Thirty times a year, a bought weld-on catch hook has to be mounted on the crossbar of a robot's three-point hitch. The bar is a 60 mm square tube with 5 mm walls and 10 mm corner radii. The hook is 40 mm wide, with a flat back that runs from 50 mm below the bar's centre line to 77 mm above it. The span between hooks must be adjustable, and a bent hook must be replaceable in the field. One hook may take the whole tool: 4.5 kN of pull and 4 kN of weight, acting about 50 mm in front of its back. Soil and rain get everywhere.

Welding the hook straight to the bar would fix the span for good, so it goes on a plate that is clamped to the bar. The plate is 100 × 110 × 12 mm, laser-cut from S355, which welds well to the hook.

Four M12 threads lie at ±36 mm across and ±38 mm up and down. The screws pass 2 mm above and below the bar, so the bar needs no holes. They also leave 10 mm on each side of the hook for its weld, which runs along the part of its back that lies on the plate. The threads are cut after welding.

Tightening torque is the limit. At 40 N m a screw pulls about 17 kN. Two of them act 18 mm outside the flat of the bar and bend the plate with 600 N m; over 100 × 12 mm that is 250 MPa. Twice the torque would bend it for good, so 40 N m goes on the drawing.

CAD program (build123d, mm):

```python
"""Hook plate."""

from functools import cache
from build123d import *

def grid(xs, ys):
    return [(x, y) for x in xs for y in ys]


def both(size):
    return (-size, size)


HOOK_PLATE = (100, 110)
HOOK_PLATE_T = 12
HOOK_SCREWS = grid(both(36), both(38))


def holes(d, points):
    """Round holes in the open sketch."""
    with Locations(*points):
        Circle(d / 2, mode=Mode.SUBTRACT)


@cache
def make_hook_plate():
    with BuildPart() as plate:
        with BuildSketch():
            RectangleRounded(*HOOK_PLATE, 10)
            holes(12, HOOK_SCREWS)
        extrude(amount=HOOK_PLATE_T)
    return plate.part


result = make_hook_plate()
```
